We need 100,000 backs a year for a small folding quadcopter's body. Measured from the ground, with the nose toward −y, the back closes on a lower shell at z = 24 mm, whose four hinge posts at (±48.4, ±56.1) have 4.2 mm sockets with floors at z = 25 for 1.7 x 6 mm tapping screws from below; the arms on those posts reach up to z = 27.6, lift with 0.9 N at 41.5 mm out, and must be stopped when open. They are 14 mm wide, stand at 33.5° to the x axis when open, and fold against the body, the front pair back by 110° and the rear pair forward by 135°, where they must be stopped too. Under the back lie a battery 34.2 mm wide with its top at z = 32.2, from y = −6.7 to 59, which slides out at the tail, warm electronics that need air, and a switch at (0, −26) with its top at z = 33.5, pressed through the back by a button 8.6 mm across, centred on (0, −24) and hung on a spring leaf. The leaf is 1.2 mm thick with its underside at z = 40, and has a 1.4 x 5 mm screw from below at (0, −38.5) and a 1.7 mm hole for a peg at (−4.5, −38.5).

Four more 1.7 x 6 mm screws come from below: two at (±25.4, 43.9), where the lower shell has sockets with floors at z = 23.2, and two at (±15, −67.5), through ears of the visor that reach up to z = 25. The visor fills the nose ahead of y = −62, up to z = 35 in front and 30.5 at its rear ends. A silver band 4.8 mm wide is glued round a raised panel on the back, with six 1.6 mm pegs at x = ±12.4 and y = −36, 2 and 44.

This is the face of the product and also half of each hinge. ABS, injection moulded with a polished cavity, gives the gloss, and the core forms everything inside.

Over each arm the shell forms a lug with its face at z = 27.7. A boss drops from the lug into the post's socket, with a 1.35 mm pilot for the screw, so the arm is carried from both sides. A thrust ring 0.05 mm proud keeps the rubbing close to the post. A solid rib 5 mm behind the hinge axis is the open stop. The far edge of the gap cut for the arm is the folded stop.

The walls are 2 mm. Seven cross ribs, 10 mm apart, stiffen the back, and two lengthwise ribs keep the battery down. All are 0.75 mm thick at the free edge and, with their draft, about 1 mm at the root: at 1.3 mm they would reach 1.6 mm there, nearly 80% of the wall, and leave sink marks in the gloss. The tail and nose screws' bosses are over 4 mm across at the root and would sink too if they were solid above the screws, so their pilots run on to 1.4 mm below the outer surface. That makes the nose pilots about 14.5 mm deep, so their slim core pins are inserts that can be changed. The peg for the button's leaf is 2.5 mm across at the root and would sink as well if it were solid: over its whole length it is a cross of two ribs, 0.9 mm thick at the tip and 1 mm at the root, with round ends that fit the leaf's hole. Eight slots of 1.8 x 3.6 mm, 46 mm² in all, let warm air out. The cross ribs end 0.6 mm above the battery, which by itself would leave the air 18 mm² and choke the way from the electronics to the first six. So the six ribs over the battery have a notch in the middle, 14 mm wide and up to z = 36, which opens 53 mm² above the battery. The button has 0.45 mm of room all round, and a boss and a peg ahead of it take its spring.

CAD program (CadQuery, mm):

```python
"""Upper shell."""

import math
import cadquery as cq

WALL = 2  # shells
THIN = 1.4  # arms and seats of screws
DRAFT, BAR_DRAFT, SIDE_DRAFT = 1, 3, 4
INSIDE_ROUND = 0.5
ROTOR_X, ROTOR_Y = 83, 79
ARM_ANGLE = 33.5  # of an open arm to the lateral axis
ARM_LENGTH = 41.5  # hinge to rotor
FRONT_FOLD, REAR_FOLD = 110, 135
FRONT_STUB_ANGLE, REAR_STUB_ANGLE = 37, 28
SEAM = 24
HALF_WIDTH = 23.6
CHEEK_Y = -61.5
BROW_X, BROW_Y, BROW_CHEEK_Y = 16.3, -84.2, -63
HIP_Y, TAIL_X, TAIL_Y = 47, 19.5, 58
CROWN_HALF, CROWN_POWER = 22, 1.75
CROWN = [(-90, 38.0, 34.4), (-77, 41.0, 37.6), (-62, 43.7, 39.9), (-45, 45.7, 41.4), (-22, 46.5, 41.5), (3, 45.8, 40.6),
         (20, 44.2, 39.1), (33, 42.5, 37.5), (46, 40.1, 35.3), (58, 37.2, 33.1), (72, 33.4, 31.8)]  # y, height in the middle and at the edge
FLOW = [(28, 0.58), (35, 0.25), (43, 0.06), (52, 0), (62, 0)]  # x, and the share of the edge's height that is left over the rear lugs
EDGE_ROUND = 1
BROW_Z, BROW_SLOPE = 36, 40
VISOR_FRONT_Z, VISOR_REAR_Z = 35, 30.5
BEAD_WIDE, BEAD_PROUD = 2, 0.8  # behind each end of the visor
PANEL_HALF, PANEL_FRONT, PANEL_RISE = 9.9, -43.2, 1.2
BAND_WIDTH = 4.8
BAND_SINK = 0.3
BAND_BOW = 2.5
BAND_PEGS = [(s * 12.4, y) for s in (-1, 1) for y in (-36, 2, 44)]
PEG_D = 1.6
VENT_X, VENT_FIRST, VENT_PITCH, VENT_COUNT, VENT_SIZE = 5.5, 22, 10, 4, (1.8, 3.6)
BUTTON_Y, BUTTON_D, BUTTON_NECK, BUTTON_LONG, BUTTON_TOP = -24, 8.6, 5.6, 6, 47.9
BUTTON_GAP = 0.45  # all round it
LEAF_LOW = 40
LEAF_THICK = 1.2
LEAF_SCREW, LEAF_PEG = (0, -38.5), (-4.5, -38.5)
PEG_RIB = 0.9  # the leaf's peg is a cross of two ribs
RIB, RIBS = 0.75, range(-13, 48, VENT_PITCH)  # across the upper shell; thin, so that they don't sink
AIR_HALF, AIR_TOP = 7, 36  # the notch for air in the ribs over the battery
STUB_HALF, STUB_LENGTH, STUB_TOP = 9.3, 38, 31.8
FORK_HIGH = 27.7
STOP_BACK, STOP_SIDE = 5, 5.6  # the open stop, behind and beside the hinge's axis
POST_SEAT = 23.6
THRUST_RING = (4.9, 6, 0.05)  # round each post, in both lugs: its radii, and how far it stands out
TAIL_SCREW_BACK = 26  # along the rear stub
NOSE_SCREW, NOSE_EAR = (15, -67.5), 1
BIG = (1.7, 6)
SMALL = (1.4, 5)
BIG_PILOT = 1.35
BIG_BOSS = 4.0
SMALL_PILOT = 1.1
SMALL_BOSS = 3.4
SHELL_SEAT = 21.8
BAR_HALF = 7
PACK_HALF = 17.1
PACK_HIGH = 32.2
GUIDE_PLAY = 0.12
GUIDE_Y = (4, 12)


def tan(angle):
    return math.tan(math.radians(angle))


def polar(r, angle, about=(0, 0)):
    return (about[0] + r * math.cos(math.radians(angle)), about[1] + r * math.sin(math.radians(angle)))


def both_sides(half):
    """A closed outline from its +x half, listed from front to back."""
    return [*half, *[(-x, y) for x, y in reversed(half)]]


def box(x0, x1, y0, y1):
    x0, x1, y0, y1 = *sorted((x0, x1)), *sorted((y0, y1))
    return [(x0, y0), (x1, y0), (x1, y1), (x0, y1)]


def shifted(points, by):
    """The outline with each side moved inward."""
    sides = list(zip(points, [*points[1:], points[0]]))
    way = math.copysign(1, sum(a[0] * b[1] - b[0] * a[1] for a, b in sides))
    lines = []
    for a, b in sides:
        nx, ny = way * (a[1] - b[1]) / math.dist(a, b), way * (b[0] - a[0]) / math.dist(a, b)
        lines.append((nx, ny, nx * a[0] + ny * a[1] + by))
    return [((c * q - b * r) / (a * q - b * p), (a * r - c * p) / (a * q - b * p)) for (a, b, c), (p, q, r) in zip([lines[-1], *lines], lines)]


def outline(points, z):
    return cq.Wire.makePolygon([cq.Vector(x, y, z) for x, y in points], close=True)


def pad(points, z0, z1, angle=DRAFT):
    """Raises an outline from z0 to z1, narrowing by the draft."""
    if not angle:
        return cq.Workplane("XY", origin=(0, 0, z0)).polyline(points).close().extrude(z1 - z0)
    top = shifted(points, abs(z1 - z0) * tan(angle))
    return cq.Workplane(obj=cq.Solid.makeLoft([outline(points, z0), outline(top, z1)], True))


def boss(places, z0, z1, d, angle=DRAFT):
    """Round bosses, or holes, d across at z0 and narrowing toward z1."""
    high, way = abs(z1 - z0), cq.Vector(0, 0, math.copysign(1, z1 - z0))
    solids = []
    for x, y in places:
        foot = cq.Vector(x, y, z0)
        if angle:
            solids.append(cq.Solid.makeCone(d / 2, d / 2 - high * tan(angle), high, foot, way))
        else:
            solids.append(cq.Solid.makeCylinder(d / 2, high, foot, way))
    return cq.Workplane(obj=cq.Compound.makeCompound(solids))


def bore(places, z0, z1, d):
    return boss(places, z0, z1, d, 0)


def hoop(places, z0, z1, r0, r1):
    """Ring ribs from the radius r0 to r1, with their root at z0."""
    return boss(places, z0, z1, 2 * r1).cut(boss(places, z0, z1, 2 * r0, -DRAFT))


def above(point, normal, inset=0):
    """All that lies beyond a plane, on the side of its normal."""
    return cq.Workplane(cq.Plane(point, normal=normal)).workplane(offset=-inset).rect(500, 500).extrude(300)


class Corner:
    """One of the four arms: left is 1 or -1, front is True or False. Hand 1 folds anticlockwise, and its rotor turns clockwise."""

    def __init__(self, left, front):
        back = -1 if front else 1
        heading = lambda angle: back * angle if left > 0 else 180 - back * angle
        self.front, self.hand = front, -left * back
        self.angle, self.stub_angle = heading(ARM_ANGLE), heading(FRONT_STUB_ANGLE if front else REAR_STUB_ANGLE)
        self.fold = FRONT_FOLD if front else REAR_FOLD
        self.hinge = polar(-ARM_LENGTH, self.angle, (left * ROTOR_X, back * ROTOR_Y))

    def at(self, u, v, angle=None):
        """A point u along the open arm from its hinge, and v to the side that it folds to."""
        angle = self.angle if angle is None else angle
        return polar(v * self.hand, angle + 90, polar(u, angle, self.hinge))

    def on_stub(self, u, v):
        return self.at(u, v, self.stub_angle)


CORNERS = [Corner(1, True), Corner(-1, False), Corner(-1, True), Corner(1, False)]
HINGES = [c.hinge for c in CORNERS]
TAIL_SCREWS = [c.on_stub(-TAIL_SCREW_BACK, 0) for c in CORNERS if not c.front]
NOSE_SCREWS = [(s * NOSE_SCREW[0], NOSE_SCREW[1]) for s in (-1, 1)]
GATE_POST = (*CORNERS[1].on_stub(-21, -4.8), 22.8)  # the upper shell is filled through this post in a rear stub
BROW_PLAN = both_sides([(BROW_X, BROW_Y), (HALF_WIDTH, BROW_CHEEK_Y), (HALF_WIDTH, HIP_Y), (TAIL_X, TAIL_Y)])


def make_crown():
    """All that lies under the back's surface, which flows out into the rear lugs."""
    sections = []
    for y, middle, edge in CROWN:
        half = [(x, middle - (middle - edge) * (x / CROWN_HALF) ** CROWN_POWER) for x in (7, 14, CROWN_HALF)]
        half += [(x, STUB_TOP + (edge - STUB_TOP) * share) for x, share in FLOW]
        line = [*[(-x, z) for x, z in reversed(half)], (0, middle - 0.15), *half]
        section = (
            cq.Workplane("XZ", origin=(0, y, 0))
            .spline(line, parameters=[x for x, _ in line])
            .lineTo(line[-1][0], 0)
            .lineTo(line[0][0], 0)
            .close()
        )
        sections.append(section.val())
    return cq.Workplane(obj=cq.Solid.makeLoft(sections))


crown = make_crown()


def under_crown(rise):
    return crown.translate((0, 0, rise))


def back_height(x, y):
    line = cq.Edge.makeLine(cq.Vector(x, y, 10), cq.Vector(x, y, 60))
    return max(v.Z for v in crown.val().intersect(line).Vertices())


def stub(corner, z0, z1, inset):
    """A fork's stub, round at the hinge, drafted away from the seam."""
    ends = []
    for z in (z0, z1):
        half = STUB_HALF - inset - (z - SEAM) * math.copysign(tan(SIDE_DRAFT), z1 - z0)
        middle = corner.on_stub(-STUB_LENGTH / 2, 0)
        end = cq.Workplane("XY", origin=(*middle, z)).slot2D(STUB_LENGTH + 2 * half, 2 * half, corner.stub_angle)
        ends.append(end.val())
    return cq.Workplane(obj=cq.Solid.makeLoft(ends, True))


def panel(grow, z, high):
    """The raised panel on the back, seen from above: bowed at the front and open at the tail."""
    x, y = PANEL_HALF + grow, PANEL_FRONT - grow * 0.85
    return (
        cq.Workplane("XY", origin=(0, 0, z))
        .moveTo(-x, y)
        .threePointArc((0, y - BAND_BOW * x / 15), (x, y))
        .lineTo(x, TAIL_Y + 8)
        .lineTo(-x, TAIL_Y + 8)
        .close()
        .extrude(high)
        .edges("|Z")
        .edges("<Y")
        .fillet(2.5 + grow * 0.5)
    )


def on_back(outer, inner, rise, sink=None):
    """The strip between two of the panel's outlines (or all inside one), from sink to rise over the crown."""
    layer = panel(outer, 28, 25)
    if inner is not None:
        layer = layer.cut(panel(inner, 27, 27))
    layer = layer.intersect(under_crown(rise))
    if sink is not None:
        layer = layer.cut(under_crown(sink))
    return layer


def upper_hull(wall=0):
    """The upper half's outside without the panel; with wall, the room inside it."""
    low = SEAM - bool(wall)
    hull = pad(shifted(BROW_PLAN, wall + (low - SEAM) * tan(SIDE_DRAFT)), low, 50, SIDE_DRAFT)
    brow = (0, BROW_Y + (BROW_Z - SEAM) * tan(SIDE_DRAFT), BROW_Z)
    hull = hull.cut(above(brow, (0, -tan(BROW_SLOPE), 1), wall))
    for s in (-1, 1):
        hull = hull.cut(above((s * (BROW_X - 1.5), *brow[1:]), (s * 0.62, -0.42, 0.66), wall))
    for c in CORNERS:
        if not c.front:
            hull = hull.union(stub(c, low, 45, wall))
    hull = hull.intersect(under_crown(-wall))
    if not wall:
        back = hull.faces().filter(lambda f: f.Center().z > STUB_TOP).sort(lambda f: f.Area())[-1]
        hull = back.edges().fillet(EDGE_ROUND)
    for c in CORNERS:
        if c.front:
            hull = hull.union(front_stub(c, low, wall))
    return hull


def front_stub(corner, low, wall):
    """A front stub's top has a facet that falls toward the root of its rear edge."""
    a, b, c = [cq.Vector(*corner.on_stub(u, v), z) for u, v, z in ((3, -1, STUB_TOP), (-31, 2.5, STUB_TOP), (-28, STUB_HALF, STUB_TOP - 1))]
    normal = (b - a).cross(c - a)
    top = stub(corner, low, STUB_TOP - wall, wall).faces(">Z").edges().fillet(INSIDE_ROUND if wall else EDGE_ROUND)
    return top.cut(above(a, normal * math.copysign(1, normal.z), wall))


def fork_gap(corner):
    """What the arm sweeps between the lugs: from the open stop round to the folded stop."""
    side = BAR_HALF + 0.05
    folded = lambda u: corner.at(*polar(u, corner.fold, polar(side, corner.fold + 90)))
    return [corner.at(-STOP_BACK - 0.05, -13), corner.at(-STOP_BACK - 0.05, 0), folded(0 if corner.front else 4), folded(17 if corner.front else 22), corner.at(13, 15), corner.at(13, -13)]


def visor_gap():
    """The visor's opening in the upper shell, from the side."""
    slope = (VISOR_FRONT_Z - VISOR_REAR_Z) / (CHEEK_Y - BROW_Y - 1)
    return [(CHEEK_Y - 0.2, SEAM - 2), (CHEEK_Y - 0.9, VISOR_REAR_Z), (BROW_Y - 3, VISOR_FRONT_Z + 3 * slope), (BROW_Y - 3, SEAM - 2)]


def stop_rib(corner):
    return [corner.at(u, v) for u, v in box(-STOP_BACK + 0.3, -STOP_BACK - 1.6, -STOP_SIDE, -STUB_HALF - 1)]


def bay_mouth():
    """The battery's opening in the tail, from behind."""
    x = PACK_HALF + 0.3
    return [(-x - 0.5, SEAM - 2), (x + 0.5, SEAM - 2), (x, PACK_HIGH + 0.3), (-x, PACK_HIGH + 0.3)]


def button(z, high, grow=0):
    """Round, with a short neck toward the nose that keeps it from turning."""
    x, neck = BUTTON_NECK / 2 + grow, BUTTON_LONG + grow
    return (
        cq.Workplane("XY", origin=(0, BUTTON_Y, z))
        .circle(BUTTON_D / 2 + grow)
        .extrude(high)
        .union(pad(box(-x, x, BUTTON_Y - neck, BUTTON_Y), z, z + high, 0))
    )


def back_limit(inset=0):
    """The panel ends with the tail's wall."""
    return pad(shifted(BROW_PLAN, inset), SEAM, 52, SIDE_DRAFT)


room = upper_hull(WALL).union(on_back(-WALL, None, PANEL_RISE - WALL).intersect(back_limit(WALL + 1)))
for c in CORNERS:
    room = room.cut(pad(stop_rib(c), SEAM - 1, STUB_TOP, -DRAFT))
for s in (-1, 1):  # guides over the battery
    room = room.cut(pad(box(s * 15, s * (15 + RIB), RIBS[0], TAIL_Y - 6), PACK_HIGH + 0.3, 48, -0.6))
    room = room.cut(pad(box(s * 15, s * (15 + RIB), RIBS[0], GUIDE_Y[0] - 2), PACK_HIGH + GUIDE_PLAY, PACK_HIGH + 0.3, 0))
for y in RIBS:
    room = room.cut(pad(box(-15.6, 15.6, y - RIB / 2, y + RIB / 2), PACK_HIGH + 0.6, 48, -0.6))
room = room.union(pad(box(-AIR_HALF, AIR_HALF, RIBS[1] - 1, RIBS[-1] + 1), PACK_HIGH, AIR_TOP))  # notches all ribs but the first

shell = (
    upper_hull()
    .cut(on_back(BAND_WIDTH + 0.3, 0, 3, -BAND_SINK))
    .union(on_back(0, None, PANEL_RISE, -1).intersect(back_limit()))
    .cut(room)
)
for c in CORNERS:
    shell = shell.cut(pad(fork_gap(c), SEAM, FORK_HIGH, BAR_DRAFT))
    if c.front:  # the notch at the root of the facet
        notch = [c.on_stub(u, v) for u, v in ((-28.5, 3.4), (-20, 2.4), (-23.5, 6.8), (-28.5, 6.8))]
        shell = shell.cut(pad(notch, STUB_TOP + 1, STUB_TOP - 1.1, 3))
for s in (-1, 1):
    bead = box(s * (HALF_WIDTH - 1), s * (HALF_WIDTH + BEAD_PROUD), CHEEK_Y - 1.4, CHEEK_Y - 0.4 + BEAD_WIDE)
    shell = shell.union(pad(bead, SEAM, VISOR_REAR_Z + 0.6, SIDE_DRAFT))
shell = shell.cut(cq.Workplane("YZ", origin=(-26, 0, 0)).polyline(visor_gap()).close().extrude(52))
shell = shell.cut(cq.Workplane("XZ", origin=(0, TAIL_Y + 2, 0)).polyline(bay_mouth()).close().extrude(7))

# screw bosses
shell = shell.union(boss(HINGES, STUB_TOP - 1.2, POST_SEAT + THIN, BIG_BOSS + 0.1, 0.6))
shell = shell.union(hoop(HINGES, STUB_TOP - 1.2, FORK_HIGH - THRUST_RING[2], *THRUST_RING[:2]))
for places, low in ((TAIL_SCREWS, SHELL_SEAT + THIN), (NOSE_SCREWS, SEAM + NOSE_EAR)):
    shell = shell.union(boss(places, low, back_height(*places[0]) - 1.2, BIG_BOSS, -0.6))
    shell = shell.cut(bore(places, SHELL_SEAT, back_height(*places[0]) - THIN, BIG_PILOT))  # on into the wall, so that no solid root sinks
shell = shell.cut(bore(HINGES, SEAM, POST_SEAT + BIG[1] + 0.8, BIG_PILOT))
shell = shell.union(boss([GATE_POST[:2]], GATE_POST[2], back_height(*GATE_POST[:2]) - 1.2, 2.2, -0.6))
shell = shell.cut(bore(BAND_PEGS, 34, 50, PEG_D + 0.3))

# the button's opening, and the boss and peg for its leaf
shell = shell.cut(button(LEAF_LOW, BUTTON_TOP - LEAF_LOW + 1, BUTTON_GAP))
shell = shell.union(boss([LEAF_SCREW], LEAF_LOW + LEAF_THICK, back_height(*LEAF_SCREW), SMALL_BOSS, -DRAFT))
# the peg: round outside, with its four corners cut away down its whole length
peg = boss([LEAF_PEG], LEAF_LOW + LEAF_THICK, back_height(*LEAF_PEG), PEG_D + 0.8, -DRAFT)
peg = peg.union(boss([LEAF_PEG], LEAF_LOW + LEAF_THICK, LEAF_LOW - 0.4, PEG_D, 5))
x, y = LEAF_PEG
for s in (-1, 1):
    for t in (-1, 1):
        peg = peg.cut(pad(box(x + s * PEG_RIB / 2, x + s * 2, y + t * PEG_RIB / 2, y + t * 2), LEAF_LOW - 1, 48, 0.6))
shell = shell.union(peg)
shell = shell.cut(bore([LEAF_SCREW], LEAF_LOW, LEAF_LOW + SMALL[1] + 0.6, SMALL_PILOT))

vents = (
    cq.Workplane("XY", origin=(0, VENT_FIRST + VENT_PITCH * (VENT_COUNT - 1) / 2, 34))
    .rarray(2 * VENT_X, VENT_PITCH, 2, VENT_COUNT)
    .slot2D(VENT_SIZE[1], VENT_SIZE[0], 90)
    .extrude(16)
)
shell = shell.cut(vents)

result = shell
```
